- Housing at the end of a drone's arm, for motor, speed controller and lamp. One part must serve rotors of both hands, which lean 3° to opposite sides about the tube.
- Datum: the tube's axis under the motor; x outward, z up, mm.
- Carbon tube, 25 outside, comes from −x and ends at x −43. It brings a 5 mm and a 2 mm lead, whose pull must not reach the controller. They enter through a rubber grommet for a 12 mm hole in a 2 mm wall.
- Motor: 46 across, seat at z 13, four M3 on a 25 circle, on rubber grommets for 6.5 holes in a 3 mm panel that stand 1.5 above it. Three 3.5 mm leads rise at x −16.
- Heat sink closes the underside at z −9, with 2.9 mm tapping screws at y ±22. The controller on it is 44 × 24 and 11 high, centred at x −5.
- Lamp: 8 mm spigot, facing outward at x 28.
- Loads: 25 N thrust, 0.55 N m torque, vibration.
- Ash, air to 40 °C. 80 a year.

I print the pod in PA12 powder as one shell with its clamp, since bosses, vents and a slit collar in one piece would need a complicated mould.

The shell is 54 mm wide, to take in the heat sink's screws at ±22, with 2 mm walls. The deck is 3 mm, as the grommets ask, and its top lies at z 11.5.

A collar surrounds the tube over 31 mm. It is slit by 1.5 mm and closed by two M3 screws; a cross cut frees its jaws from the shell, and these grip the tube over 23 mm. Friction alone might let the lean creep, so a 3 mm pin goes through as well. There are two pin positions, at x −69 and −62, slanted 3° opposite ways. The rotor's hand decides which is used, and it is drilled through with the tube clamped in.

Both leads are tied to a saddle under the deck through two slots, so the tie can be tightened from outside. Three slots in each side let heat out.

CAD program (CadQuery, mm):

```python
"""Pod."""

import math
import cadquery as cq

BAND_W = 2.5
BAND_T = 1
M3_CLEAR = 3.4
PILOT_D = 2.3
PIN_D = 3
LEAN = 3
TUBE_D = 25
COLLAR_D = 31
COLLAR_BORE = TUBE_D + 0.2
POD_R, POD_TOP, POD_RIM, POD_WALL, POD_DECK = 27, 11.5, -9, 2, 3
POD_BACK, POD_SEAT, POD_NECK = -74, -43, -38
CLAMP_XS, CLAMP_Z, CLAMP_HALF = (-69, -56), -18.5, 4
POD_PIN_X = {1: -69, -1: -62}  # the cross pin takes the hole of its rotor's hand, and so sets the lean
SINK_SCREW_Y = 22
DAMPER_D = 6.5
LAMP_D = 8
LAMP_X = 28
GROMMET_D = 12
LEAD_X = -16  # where the phase leads rise
POD_TIE_X = -34.5
POD_SADDLE = (5, 9, 1.2)
MOTOR_PCD = 25


def turned(x, y, angle):
    c, s = math.cos(math.radians(angle)), math.sin(math.radians(angle))
    return x * c - y * s, x * s + y * c


def polar(r, angle, centre=(0, 0)):
    x, y = turned(r, 0, angle)
    return centre[0] + x, centre[1] + y


def outline(plane, *corners):
    """The wire of a taut band round circles (x, y, r), counter-clockwise; r = 0 is a corner, a negative r a hollow."""
    pairs = list(zip(corners, corners[1:] + corners[:1]))
    normals = [math.degrees(math.atan2(b[1] - a[1], b[0] - a[0]) - math.acos((a[2] - b[2]) / math.dist(a[:2], b[:2]))) for a, b in pairs]
    wire = plane.moveTo(*polar(corners[0][2], normals[-1], corners[0]))
    for k, (a, b) in enumerate(pairs):
        arrive, leave = normals[k - 1], normals[k]
        if a[2]:
            sweep = (leave - arrive) % 360 if a[2] > 0 else -((arrive - leave) % 360)
            wire = wire.threePointArc(*[polar(a[2], arrive + sweep * f, a) for f in (0.5, 1)])
        wire = wire.lineTo(*polar(b[2], leave, b))
    return wire.close()


def pod_plan(inset=0):
    return outline(
        cq.Workplane("XY", origin=(0, 0, POD_RIM)),
        (0, 0, POD_R - inset),
        (POD_SEAT + 5, 10, 5 - inset),
        (POD_SEAT + 5, -10, 5 - inset),
    )


pod = pod_plan().extrude(POD_TOP - POD_RIM).faces(">Z").edges().fillet(4)

collar = (
    cq.Workplane("XZ")
    .polyline([
        (POD_BACK, 0),
        (POD_NECK - 0.5, 0),
        (POD_NECK - 0.5, 10.5),
        (POD_SEAT - 1, COLLAR_D / 2),
        (POD_BACK + 1, COLLAR_D / 2),
        (POD_BACK, COLLAR_D / 2 - 1),
    ])
    .close()
    .revolve(360, (0, 0, 0), (1, 0, 0))
)
# clamp ears
ears = outline(
    cq.Workplane("XZ"),
    (CLAMP_XS[0], CLAMP_Z, 4),
    (CLAMP_XS[1], CLAMP_Z, 4),
    (CLAMP_XS[1] + 4, -12, 0),
    (CLAMP_XS[0] - 4, -12, 0),
).extrude(CLAMP_HALF, both=True)
lamp_boss = cq.Workplane("YZ", origin=(LAMP_X, 0, 0)).circle(LAMP_D / 2 + 2.5).extrude(-6)
pod = pod.union(collar).union(ears).union(lamp_boss)

pod = pod.cut(pod_plan(POD_WALL).extrude(POD_TOP - POD_DECK - POD_RIM))

sink_screws = cq.Workplane("XY", origin=(0, 0, POD_RIM)).pushPoints([(0, -SINK_SCREW_Y), (0, SINK_SCREW_Y)])
pod = pod.union(sink_screws.circle(3.5).extrude(POD_TOP - POD_DECK - POD_RIM))
pilots = (
    cq.Workplane("XY", origin=(0, 0, POD_RIM))
    .pushPoints([(0, -SINK_SCREW_Y), (0, SINK_SCREW_Y)])
    .circle(PILOT_D / 2)
    .extrude(11)
)
pod = pod.cut(pilots)

bore = (
    cq.Workplane("XZ")
    .polyline([
        (POD_BACK, 0),
        (POD_BACK, COLLAR_BORE / 2 + 0.4),
        (POD_BACK + 0.4, COLLAR_BORE / 2),
        (POD_SEAT, COLLAR_BORE / 2),
        (POD_SEAT, GROMMET_D / 2),
        (POD_NECK + 4, GROMMET_D / 2),
        (POD_NECK + 4, 0),
    ])
    .close()
    .revolve(360, (0, 0, 0), (1, 0, 0))
)
pod = pod.cut(bore)

# the leads' saddle, and the slots for their tie
length, width, under = POD_SADDLE
saddle = cq.Workplane("XY", origin=(POD_TIE_X, 0, under)).rect(length, width).extrude(POD_TOP - under)
tie_slots = (
    cq.Workplane("XY", origin=(POD_TIE_X, 0, POD_TOP))
    .pushPoints([(0, -width / 2 - BAND_T), (0, width / 2 + BAND_T)])
    .rect(BAND_W + 1, 2 * BAND_T)
    .extrude(-POD_DECK)
)
pod = pod.union(saddle).cut(tie_slots)

for hand, x in POD_PIN_X.items():
    pin = (
        cq.Workplane("XY")
        .circle(PIN_D / 2)
        .extrude(COLLAR_D, both=True)
        .rotate((0, 0, 0), (1, 0, 0), 90 - hand * LEAN)
        .translate((x, 0, 0))
    )
    pod = pod.cut(pin)

pod = pod.cut(cq.Workplane("XY", origin=(POD_BACK, 0, -16)).box(2 * (CLAMP_XS[1] + 6 - POD_BACK), 1.5, 14))
pod = pod.cut(cq.Workplane("XY", origin=(CLAMP_XS[1] + 5.5, 0, -16)).box(1.2, 40, 24))  # frees the clamp's jaws

cross_holes = (
    cq.Workplane("XZ")
    .pushPoints([(x, CLAMP_Z) for x in CLAMP_XS])
    .circle(M3_CLEAR / 2)
    .pushPoints([(-30, 0), (-24, 0), (-18, 0)])
    .slot2D(9, 2.5, 90)  # vents
    .extrude(POD_R, both=True)
)
pod = pod.cut(cross_holes)

deck_holes = (
    cq.Workplane("XY", origin=(0, 0, POD_TOP))
    .circle(5)
    .polarArray(MOTOR_PCD / 2, 45, 360, 4)
    .circle(DAMPER_D / 2)
    .pushPoints([(LEAD_X, 0)])
    .slot2D(12, 4.5, 90)
    .extrude(-POD_DECK)
)
pod = pod.cut(deck_holes)

pod = pod.cut(cq.Workplane("YZ", origin=(LAMP_X, 0, 0)).circle(LAMP_D / 2 + 0.1).extrude(-8))

result = pod
```
